A spinning steel disc, 76 mm across and 7 mm thick, is held up by ring magnets above and below it. Something must keep the two magnets the right distance apart and carry a speed sensor.

- Magnets: flat iron faces 99 mm across. Each needs a 0.4 mm air gap to the disc when it floats centred. Their spacing sets the lifting force, so it has to be exact.
- The field must pass through the disc and not leak from one magnet to the other round its outside.
- Four M4 screws run through from the lower magnet to the upper, on a 90 mm circle at 0°, 90°, 180° and 270°.
- Sensor: thread M4 × 0.5, 15 mm long, pointing at the axis at 345°, level with the disc's middle, tip 0.8 mm from its rim.
- The disc can move 0.2 mm sideways.
- Outside radius: 52 mm at most, because of wiring.
- Magnet pull about 110 N; vacuum with some process gas.
- One per pump, 400 a year.

An iron ring would join the two magnets and draw field away from the disc, so I use 304, which is practically non-magnetic and needs no plating against the gas.

The height is the working size: 7 + 2 × 0.4 = 7.8 mm. The ring is turned from hollow bar, and its height is then ground, since any error goes straight into the air gaps.

The bore is 80 mm, 2 mm clear of the disc all round, ten times its sideways movement. The outside is 99 mm, flush with the magnets. That gives a 9.5 mm wall, with at least 2.2 mm of metal on either side of the 4.5 mm screw holes.

The sensor screws into a radial M4 × 0.5 hole at mid-height, with 1.9 mm of steel above and below it. At 345° it misses the nearest screw hole by about 7 mm. Its thread lets the 0.8 mm distance be set before it is locked.

The part in FreeCAD (millimetres):

```python
"""Gap ring."""

from math import cos, radians, sin

import FreeCAD as App
import Part
from FreeCAD import Vector

EDGE = 0.3  # broken corners of turned pieces
CLEAR = {3: 3.4, 4: 4.5, 5: 5.5, 8: 9}
AIR_GAP = 0.4
YOKE_D = 100
GAP_HOLES = (90, 4, 0)
DISC_T = 7
GAP_RING_BORE = 80
PICKUP_D = 4
PICKUP_AT = 345
GAP_RING_T = DISC_T + 2 * AIR_GAP


def polar(r, angle, z=0):
    return Vector(r * cos(radians(angle)), r * sin(radians(angle)), z)


def circle_of(holes):
    diameter, count, start = holes
    return [polar(diameter / 2, start + i * 360 / count) for i in range(count)]


def ring(inside, outside, length, edge=EDGE):
    """Half section (radius, height) of a turned piece, anticlockwise, with its corners broken."""
    r1, r2 = inside / 2, outside / 2
    return [
        (r1 + edge, 0),
        (r2 - edge, 0),
        (r2, edge),
        (r2, length - edge),
        (r2 - edge, length),
        (r1 + edge, length),
        (r1, length - edge),
        (r1, edge),
    ]


def turned(points):
    outline = [Vector(r, 0, z) for r, z in points + points[:1]]
    face = Part.Face(Part.makePolygon(outline))
    return face.revolve(Vector(0, 0, 0), Vector(0, 0, 1), 360)


GAP_RING = ring(GAP_RING_BORE, YOKE_D - 1, GAP_RING_T)

gap_ring = turned(GAP_RING)

holes = [
    Part.makeCylinder(CLEAR[4] / 2, GAP_RING_T + 2, p - Vector(0, 0, 1))
    for p in circle_of(GAP_HOLES)
]
pickup = Part.makeCylinder(
    PICKUP_D / 2,
    YOKE_D / 2,
    polar(YOKE_D / 2, PICKUP_AT, GAP_RING_T / 2),
    polar(-1, PICKUP_AT),
)
gap_ring = gap_ring.cut(holes + [pickup])

result = gap_ring
Part.show(result)
```
